Two of these, 22 mm apart inside, form the camera cage at a quadcopter's nose, so 400 are wanted each year. Take the camera's tilt axis as origin, x forward and z up. A round insert with an 18.2 mm plug and a 23 mm flange turns there. M3 standoffs cross the cage at (0.5, 17) and (11.8, -13). The base plate lies from z -17.5 to -14.5 and ends at x -4.7, with a slot 7.96 long and 2.2 wide centred at x -12.7. The top plate lies from z 10.5 to 13, its nose at x -11.7, with a slot 3 long and 2.2 wide centred at x -15.3. From that nose a tongue 22.04 wide runs on between the two side plates to x -6.2. An action camera above presses on the top plate with 13 N at x -7.4, and the nose gets knocked in crashes.

The cage should locate itself before any screw is tight, so each plate is let into both main plates. An 8 mm tab presses into the base plate's slot with a grip of 0.04. A 2.8 mm tab stands in the top plate's slot. The top plate bears on a shoulder 0.04 proud, and a riser butts on its nose, so a knock from the front goes into that edge as well as the tabs.

The plate is 2 mm glass-epoxy, routed. Corners that receive a square edge are relieved by a 0.5 radius.

The insert's seat is a plain 18.5 bore without a stop. The thinnest rim round it, toward the nose, is about 3.1 mm, and the 23 mm flange still lies wholly on the plate. Ahead of the base plate the lower edge drops 1.5 mm below that plate's top, which leaves about 1.4 mm under the lower screw's hole. Holes for the standoff screws are 3.2.

The part in CadQuery (millimetres):

```python
"""Side plate. Lying flat, with the tilt axis at its origin. The top plate bears on its shoulder, and its riser on the top plate's nose."""

import cadquery as cq

ARM_T, BASE_T, TOP_T, BRACE_T, SIDE_T = 6, 3, 2.5, 2.5, 2
UPRIGHT_L = 25
CUP_H = 3
BRACE_Z = CUP_H
ARM_Z = BRACE_Z + BRACE_T
BASE_Z = ARM_Z + ARM_T
BAY_Z = BASE_Z + BASE_T
TOP_Z = BAY_Z + UPRIGHT_L
DECK_Z = TOP_Z + TOP_T
CAGE_GRIP = 0.04  # the side plates are this much tight in the base plate, between the plates and on the tongue
M3_CLEAR = 3.2
LEAD_IN = 0.4
TOP_NOSE = 79
TILT_AXIS, UPPER_CROSS, LOWER_CROSS = (90.7, 29), (91.2, 46), (102.5, 16)
SIDE_REAR, SIDE_RISER_H, SIDE_CHIN_X, SIDE_CHIN_Z = 74, 2, 87, 13
SIDE_NOSE = [(106, SIDE_CHIN_Z, 3), (102.4, 33.5, 9), (92, 50.5, 3.2)]
LOWER_TAB_L = 8
UPPER_TAB_L = 2.8
TAB_R = 0.6
TAB_SHORT = 0.2
RELIEF_R, RELIEF_IN = 0.5, 0.3  # the router dips into each inside corner that takes a square edge
SEAT_D = 18.5


def rounded(corners, thickness):
    """A plate through corners (x, y, radius)."""
    plate = cq.Workplane("XY").polyline([c[:2] for c in corners]).close().extrude(thickness)
    for x, y, radius in corners:
        if radius:
            corner = cq.selectors.NearestToPointSelector((x, y, thickness / 2))
            plate = plate.edges("|Z").edges(corner).fillet(radius)
    return plate


lower_front, upper_front = SIDE_REAR + LOWER_TAB_L, SIDE_REAR + UPPER_TAB_L
foot, shoulder, crown = BASE_Z + TAB_SHORT, TOP_Z + CAGE_GRIP, DECK_Z - TAB_SHORT
corners = [(SIDE_REAR, foot, TAB_R), (lower_front, foot, TAB_R), (lower_front, BAY_Z, 0),
           (SIDE_CHIN_X, BAY_Z, RELIEF_R), (SIDE_CHIN_X, SIDE_CHIN_Z, RELIEF_R), *SIDE_NOSE,
           (TOP_NOSE, TOP_Z + SIDE_RISER_H, LEAD_IN), (TOP_NOSE, shoulder, 0), (upper_front, shoulder, 0),
           (upper_front, crown, TAB_R), (SIDE_REAR, crown, TAB_R)]
holes = (
    cq.Workplane("XY")
    .pushPoints([(lower_front + RELIEF_IN, BAY_Z - RELIEF_IN), (upper_front + RELIEF_IN, shoulder + RELIEF_IN),
                 (TOP_NOSE - RELIEF_IN, shoulder + RELIEF_IN)])
    .circle(RELIEF_R)
    .pushPoints([TILT_AXIS])
    .circle(SEAT_D / 2)
    .pushPoints([UPPER_CROSS, LOWER_CROSS])
    .circle(M3_CLEAR / 2)
    .extrude(SIDE_T)
)

result = rounded(corners, SIDE_T).cut(holes).translate((-TILT_AXIS[0], -TILT_AXIS[1], 0))
```
